- Soft tread of a small free wheel that keeps a pool cleaner's nose off tiles and liner.
- Datum: the wheel's axis and middle plane.
- Hub: hard plastic, 35 across and 19.5 wide, smooth. The tyre is fitted by hand and must not creep off.
- Nose of the robot: 15 ahead of the axis. The tyre must touch the wall at least 6 before the nose does.
- Slot round the wheel: 23.5 wide, its rear wall 24 behind the axis.
- Load: 45 N pressing on the tread; the robot meets walls at 0.2 m/s.
- It must not mark a pool liner, and lives in chlorinated water and sun.
- 40,000 a year, two for each robot.

The nose and the slot set the radius: at least 21 mm to reach the wall first, and less than 24 mm to clear the slot. The tyre is drawn free at 22.5 mm and grows to about 22.9 mm on the hub, so the tread stands about 8 mm ahead of the nose and keeps 1.1 mm behind. The width of 20.5 mm leaves 1.5 mm at each side of the slot.

A thermoplastic elastomer is soft on a liner and can be injection moulded like any plastic. The bore is 34 mm, so the tyre stretches 3 % over the 35 mm hub and grips without glue.

The tread is crowned, 2.2 mm lower at its edges, so it rolls on its curve and not on an edge when the robot meets a wall at a slant. Two staggered rows of ten pockets, up to 1.6 mm deep, leave a plain band 4 mm wide between them. The pockets run out at the sides, so a mould that parts at the crown frees them.

The model, in build123d:

```python
"""Guide tyre. Its bore is drawn as free: it is stretched onto the hub."""

import math
from build123d import *

SIDES = (-1, 1)
GUIDE_R = 22.5
GUIDE_W = 20.5
GUIDE_HUB_R = 17.5
GUIDE_BLOCKS = 10


def tan(degrees):
    return math.tan(math.radians(degrees))


def outline(points, plane=Plane.XY):
    """A face through corners (u, v) or (u, v, radius)."""
    face = Face(Wire.make_polygon([p[:2] for p in points]))
    for p in points:
        if len(p) > 2 and p[2] > 0:
            face = face.fillet_2d(p[2], [min(face.vertices(), key=lambda v: math.hypot(v.X - p[0], v.Y - p[1]))])
    return plane * face


def oblong(x0, x1, y0, y1, r=0, z=0):
    return outline([(x0, y0, r), (x1, y0, r), (x1, y1, r), (x0, y1, r)], Plane.XY.offset(z))


def block(x0, x1, y0, y1, z0, z1, r=0, draft=0):
    """A block that has these sizes at z0 and narrows toward z1 by the draft; a negative draft widens it."""
    if draft < 0:
        g = abs(z1 - z0) * tan(-draft)
        return block(x0 - g, x1 + g, y0 - g, y1 + g, z1, z0, r + g if r else 0, -draft)
    face = oblong(x0, x1, y0, y1, r, z0)
    if not draft:
        return Solid.extrude(face, (0, 0, z1 - z0))
    return Solid.extrude_taper(face if z1 > z0 else -face, (0, 0, z1 - z0), draft)


w, bore = GUIDE_W / 2, GUIDE_HUB_R - 0.5
with BuildPart() as part:
    with BuildSketch(Plane.XZ):
        with BuildLine():
            ThreePointArc((GUIDE_R - 2.2, -w), (GUIDE_R, 0), (GUIDE_R - 2.2, w))
            Polyline((GUIDE_R - 2.2, w), (bore, w), (bore, -w), (GUIDE_R - 2.2, -w))
        make_face()
    revolve(axis=Axis.Z)
    for s in SIDES:  # two staggered rows of tread pockets
        with PolarLocations(0, GUIDE_BLOCKS, start_angle=s * 90 / GUIDE_BLOCKS):
            add(block(GUIDE_R - 1.7, GUIDE_R + 2, -2.7, 2.7, s * 2, s * (w + 1)), mode=Mode.SUBTRACT)

result = part.part
```
